This panel closes the back of a tin toy robot's box-shaped torso. Datum: centre of the torso floor's top face; x left, y back, z up, in mm.

- Front shell: side walls with outer faces at x = ±24.5, ending at y = 17.2. Each has tabs at z = 20 to 26 and 64 to 70, which fold over this panel's outer face at y = 17.5.
- Floor: 0.4 thick, with 3.3 wide notches in its back edge at x = ±19.25. Its own flap covers the panel outside, up to z = 3.8 for x within ±15.
- Shoulder cap: a 0.22 thick flange with its underside at z = 75.56. It must be carried and held down. The cap rises from y = 16 forward.
- Twisting the key pulls the panel off the floor with 10 N.
- The outside is printed before forming. The floor joint must open for repair.
- 20,000 a year.

The panel must hold three neighbours without marking the print, so everything that joins is part of the sheet. It is 0.22 mm DC01, blanked and folded in a progressive die.

Three flaps on each side edge reach 3.8 mm round the front shell's walls. The gaps between them, 7 mm high, leave room for the front's 6 mm tabs, so flaps and tabs alternate and lock the corner both ways.

Two 3 mm tabs pass through the floor's notches and fold under it. Each carries 5 N, or 5/(3 x 0.22) = 8 MPa of plain pull. The pull also bends the fold open: the floor bears 0.26 mm in from the middle of the tab's upright part, which adds 5 x 0.26/(3 x 0.22²/6) = 54 MPa. The sum, about 61 MPa, is well under the 140 MPa at which the softest DC01 yields. The tabs can be unfolded from below.

Along the top, three lips turn in 2.5 mm as a ledge for the cap. Two 4.2 mm tabs stand between them and fold down on its flange. They reach in only 1.2 mm, to y = 16.3, and so stop short of the cap's rise. The tabs leave the die straight and are folded after fitting.

CAD program (FreeCAD, mm):

```python
"""Torso back."""

import math

import FreeCAD as App
import Part
from FreeCAD import Vector

TIN = 0.22
TAB_R = 0.15  # inside tabs and flaps
TIP_R = 0.8  # corners of the floor tabs; the flaps' are 1.5 times this
NIP = 0.1  # between a cut edge and the tab that turns round it
TAB_W, TAB_L = 3, 2.2
SLOT_W = 0.5  # here the corners of the lips and cap tabs
FLAP_L = 3.7
LEG_PITCH = 38.5
TORSO_W = 49
TORSO_H = 76
TORSO_D = 35
LIP_GAP_X, LIP_GAP_W, LIP_END, CAP_TAB_W, CAP_TAB_L = 8, 5, 1.5, 4.2, 1.2
LIP_L = 2.5
BACK_FLAPS = ((3, 19.5), (26.5, 63.5), (70.5, 74.5))
FLOOR_T = 0.4
LEG_X = LEG_PITCH / 2
LEDGE_H = TORSO_H - 2 * TIN
WALL_H = LEDGE_H - TIN - TAB_R - NIP
SIGNS = (-1, 1)


def plane_xy(z):
    """The plane of x and y, at that z."""
    return App.Placement(Vector(0, 0, z), App.Rotation())


def plane_yz(x):
    """The plane of y and z, at that x."""
    return App.Placement(Vector(x, 0, 0), App.Rotation(Vector(1, 1, 1), 120))


def rounded_face(corners):
    """A face through the corners, each a point and its radius. The first and last corners are sharp."""
    edges = []
    first = last = corners[0][0]
    for i, (p, radius) in enumerate(corners[1:], 1):
        if radius:
            u = (corners[i - 1][0] - p).normalize()
            v = (corners[i + 1][0] - p).normalize()
            half = u.getAngle(v) / 2
            start, end = (p + d * (radius / math.tan(half)) for d in (u, v))
            middle = p + (u + v).normalize() * (radius / math.sin(half) - radius)
            edges.append(Part.LineSegment(last, start).toShape())
            edges.append(Part.Arc(start, middle, end).toShape())
            last = end
        else:
            edges.append(Part.LineSegment(last, p).toShape())
            last = p
    edges.append(Part.LineSegment(last, first).toShape())
    return Part.Face(Part.Wire(edges))


def fold(plane, points, width, t=TIN, r=TAB_R, tip=TIP_R, unfold=0):
    """A bent strip whose middle runs through the points. Its last corners are round; unfold leaves so many of its last bends straight."""
    path = [Vector(u, v, -width / 2) for u, v in points]
    for _ in range(unfold):
        a, b, c = path[-3:]
        turn = (b - a).getAngle(c - b)
        path[-2:] = [b + (b - a).normalize() * ((c - b).Length - (r + t / 2) * (2 * math.tan(turn / 2) - turn))]
    left = [Vector(0, 0, 1).cross(b - a).normalize() for a, b in zip(path, path[1:])]
    mitres = [left[0], *((m + n) * (1 / (1 + m.dot(n))) for m, n in zip(left, left[1:])), left[-1]]
    sides = {}
    for s in SIGNS:
        radii = [0, *(r if s * m.cross(n).z > 0 else r + t for m, n in zip(left, left[1:])), 0]
        sides[s] = [(p + m * (s * t / 2), radius) for p, m, radius in zip(path, mitres, radii)]
    strip = rounded_face(sides[-1] + sides[1][::-1]).extrude(Vector(0, 0, width))
    if tip:
        tips = [path[-1], path[-1] + Vector(0, 0, width)]
        strip = strip.makeFillet(tip, [e for e in strip.Edges if any((e.CenterOfMass - p).Length < 1e-4 for p in tips)])
    return strip.transformed(plane.toMatrix())


def lip(plane, wall, width):
    """A lip on the top edge of the wall at that place, turned in as a ledge for the cap."""
    return fold(plane, [(wall, WALL_H), (wall, LEDGE_H - TIN / 2), (wall - math.copysign(LIP_L - TIN / 2, wall), LEDGE_H - TIN / 2)], width, tip=SLOT_W)


def cap_tab(plane, wall, folded):
    """A tab that stands between two lips and is folded down on the cap's flange."""
    return fold(plane, [(wall, WALL_H), (wall, TORSO_H - TIN / 2), (wall - math.copysign(CAP_TAB_L - TIN / 2, wall), TORSO_H - TIN / 2)], CAP_TAB_W, tip=SLOT_W, unfold=not folded)


def floor_tab(plane, wall, folded):
    """A tab on the wall's lower edge, folded under the floor."""
    under = -FLOOR_T - TIN / 2
    return fold(plane, [(wall, 0), (wall, under), (wall - math.copysign(TAB_L, wall), under)], TAB_W, unfold=not folded)


def top_edge(wall, folded):
    """Three lips and two tabs, along the front or the back."""
    inner, outer, end = LIP_GAP_X - LIP_GAP_W / 2, LIP_GAP_X + LIP_GAP_W / 2, TORSO_W / 2 - LIP_END
    return [*(lip(plane_yz((a + b) / 2), wall, b - a) for a, b in ((-end, -outer), (-inner, inner), (outer, end))),
            *(cap_tab(plane_yz(s * LIP_GAP_X), wall, folded) for s in SIGNS)]


folded = True

x, y, edge = (TORSO_W + TIN) / 2, (TORSO_D - TIN) / 2, TORSO_W / 2 - TIN - NIP
back = Part.makeBox(2 * edge, TIN, WALL_H, Vector(-edge, TORSO_D / 2 - TIN, 0))
strips = []
for s in SIGNS:
    for low, high in BACK_FLAPS:
        strips.append(fold(plane_xy((low + high) / 2), [(s * edge, y), (s * x, y), (s * x, y - FLAP_L)], high - low, tip=1.5 * TIP_R))
    strips.append(floor_tab(plane_yz(s * LEG_X), y, folded))
strips += top_edge(y, folded)

result = back.multiFuse(strips).removeSplitter()
Part.show(result)
```
